Double gear for the wheel drive of a cleaning robot, two per robot, 120,000 a year. It passes torque from one pinion to the gear on the wheel's axle.

It turns on a fixed 2 mm steel pin. Heights are from the post that it rests on; the lid is 6.95 mm above.
- Driver: 12 teeth, module 0.5, shifted out by a quarter module, 12 mm away, meshing up to height 2.85. This gear must turn at a third of its speed.
- Driven: 39 teeth, module 0.6, shifted in by a quarter module, 15.9 mm away, from height 2.95 to 6.45.

All teeth are 20° involutes. At a stall the torque here is 0.16 N m; normal speed is about 240 rpm. The box is greased and closed.

The centre distances settle the teeth: 36 of module 0.5 below, and 14 of module 0.6 above.

The small pinion decides the material. It carries 0.16 / 0.0042 = 38 N on 3.5 mm of width, which bends a tooth by roughly 38 / (3.5 x 0.6 x 0.33) = 55 MPa. Acetal would not bear that through repeated stalls; hardened steel does so easily.

At 120,000 a year, pressing and sintering gives both sets of teeth without cutting. The shape suits it: two plain levels, no undercut, and 2.5 mm of metal between the bore and the pinion's roots. Each level has its own punch. The gear is then hardened to 50 HRC and tumbled.

The wheel is 2.5 mm wide and the whole gear 6.6 mm high, which leaves 0.35 mm of end play. The bore is 2.1 mm, to run freely on the pin.

CAD program (CadQuery, mm):

```python
"""Third gear."""

from math import acos, cos, degrees, pi, radians, sin, tan
import cadquery as cq

FINE, COARSE = 0.5, 0.6  # gear modules
GEAR = 36
LAST_PINION = 14


def toward(start, length, angle):
    return start[0] + length * cos(radians(angle)), start[1] + length * sin(radians(angle))


def teeth(module, count):
    """Involute teeth of 20 degrees, one on +x; pinions are shifted out by a quarter module and their wheels in."""
    shift, height = (0.25, 0.9) if count < 17 else (-0.25, 1)
    pitch, pressure = module * count / 2, radians(20)
    base, tip, root = pitch * cos(pressure), pitch + module * (height + shift), pitch - module * (1.25 - shift)
    roll = lambda a: tan(a) - a
    half = lambda r: degrees((pi / 2 + 2 * shift * tan(pressure) - 0.09) / count + roll(pressure) - roll(acos(min(base / r, 1))))
    point = lambda r, hand, n: toward((0, 0), r, 360 * n / count + hand * half(r))
    foot = max(base, root)
    middle = (foot + tip) / 2
    profile = cq.Workplane("XY").moveTo(*point(root, 1, -1))
    for k in range(count):
        profile = (
            profile.lineTo(*point(root, -1, k))
            .lineTo(*point(foot, -1, k))
            .threePointArc(point(middle, -1, k), point(tip, -1, k))
            .lineTo(*point(tip, 1, k))
            .threePointArc(point(middle, 1, k), point(foot, 1, k))
            .lineTo(*point(root, 1, k))
        )
    return profile.close()


module = FINE
width = 2.5
small_module = COARSE
small_teeth = LAST_PINION
height = 6.6
pin = 2

gear = (
    teeth(module, GEAR)
    .extrude(width)
    .union(teeth(small_module, small_teeth).extrude(height))
    .faces(">Z")
    .workplane()
    .hole(pin + 0.1)
)

result = gear
```
